A plastic chest shell, under 1 kg, is screwed to the front of a steel mast at two heights, and this part makes the seat at each height. It spans two square posts, 20 mm wide and centred 45 mm to each side of the middle, and is welded to their front faces. The shell's two bosses, 10 mm across, bear on its front 18 mm to each side of the middle. They are held by 3.5 mm tapping screws with 6.6 mm heads, driven from behind. Allow for a hand pushing on the chest with 100 N. It stays indoors under the shell; 400 a year are needed.

A flat strip is enough, because the load is small and the gap between the posts is only 70 mm. I cut it from 3 mm mild steel, 100 x 24 mm. It laps each post by 15 mm, leaving 5 mm of the post's face outside its end for a weld.

With 50 N on each boss, 17 mm from the post, the bending is 0.85 N m. Across a screw hole that gives about 29 MPa.

The two holes are 4.5 mm for a 3.5 mm screw. That leaves 0.5 mm all round for the shell to find its place, and the screw head still covers the hole. The strip is symmetrical, so it can't be welded on the wrong way round.

The part in FreeCAD (millimetres):

```python
"""Front bar."""

import FreeCAD as App
import Part
from FreeCAD import Vector

CLEAR = {3: 3.4, 4: 4.5, 5: 5.5, 6: 6.6, 8: 9}  # clearance holes, ISO 273


def pair(x, y):
    return [(x, y), (-x, y)]


BLOCK_PITCH = 36
UPRIGHT_W = 20
UPRIGHT_AT = 45
MAST_HALF = UPRIGHT_AT + UPRIGHT_W / 2
BAR_T = 3
BAR_H = 24


def holes(plate, *tables):
    """Cuts round holes, {diameter: places}, out of the plate."""
    for table in tables:
        for d, places in table.items():
            for x, y in places:
                plate = plate.cut(Part.makeCylinder(d / 2, BAR_T + 2, Vector(x, y, -1)))
    return plate


length = 2 * MAST_HALF - 10
bar = Part.makeBox(length, BAR_H, BAR_T, Vector(-length / 2, -BAR_H / 2, 0))
bar = bar.makeFillet(3, [e for e in bar.Edges if e.BoundBox.ZLength > BAR_T / 2])
bar = holes(bar, {CLEAR[4]: pair(BLOCK_PITCH / 2, 0)})

result = bar
Part.show(result)
```
